Two 6003 bearings carry a chain sprocket's shaft, and their inner rings have to be held 60 mm apart. Design what goes between them.
- Inner rings: 17 mm bore, 22.8 mm outside. It must touch nothing else on the bearings.
- The shaft is 16.8 mm between the bearings, but its seats measure 17.01 mm, and the part is pushed on over the front one.
- The housing round it has a 30 mm bore and stands still.
- An M6 screw in the shaft's end clamps sprocket, front ring, this part and rear ring against a shoulder, with up to 9 kN.
- It turns with the shaft.

60 are needed a year.

The part is a clamped column, so its length and square ends matter most. I turn and drill it from C45 bar, part it off and face it to 60 mm.

The outside is 22 mm. That is just under the inner rings' 22.8 mm, so the ends bear on them alone, and it leaves 4 mm all round inside the housing. The bore is 17.2 mm, which passes over the 17.01 mm seat without force.

Between those two diameters there are 148 mm² of steel. At 9 kN the stress is 61 N/mm², rising to about 104 N/mm² on the chamfered end faces, so the sleeve won't shorten or settle enough to loosen the screw. The chamfers are 0.5 mm, so no burr lifts a ring off its face.

The model, in FreeCAD:

```python
"""Chain spacer."""

import FreeCAD as App
import Part
from FreeCAD import Vector

BEARING = {6903: (17, 21.2, 30, 7), 6001: (12, 17.1, 28, 8), 6201: (12, 18.4, 32, 10), 6003: (17, 22.8, 35, 10), 6005: (25, 32, 47, 12)}  # bore, inner ring, outside, width
CHAIN_OUT = 108
CHAIN_BEARINGS = (12, CHAIN_OUT - 26)


def stepped(start, end, diameter, bore, edge=0.5):
    """A bush along z from start to end, with the standing edges chamfered."""
    base = Vector(0, 0, start)
    outside = Part.makeCylinder(diameter / 2, end - start, base)
    inside = Part.makeCylinder(bore / 2, end - start, base)
    bush = outside.cut(inside)
    rims = [e for e in bush.Edges if isinstance(e.Curve, Part.Circle)]
    return bush.makeChamfer(edge, rims)


result = stepped(CHAIN_BEARINGS[0] + BEARING[6003][3], CHAIN_BEARINGS[1], 22, 17.2)
Part.show(result)
```
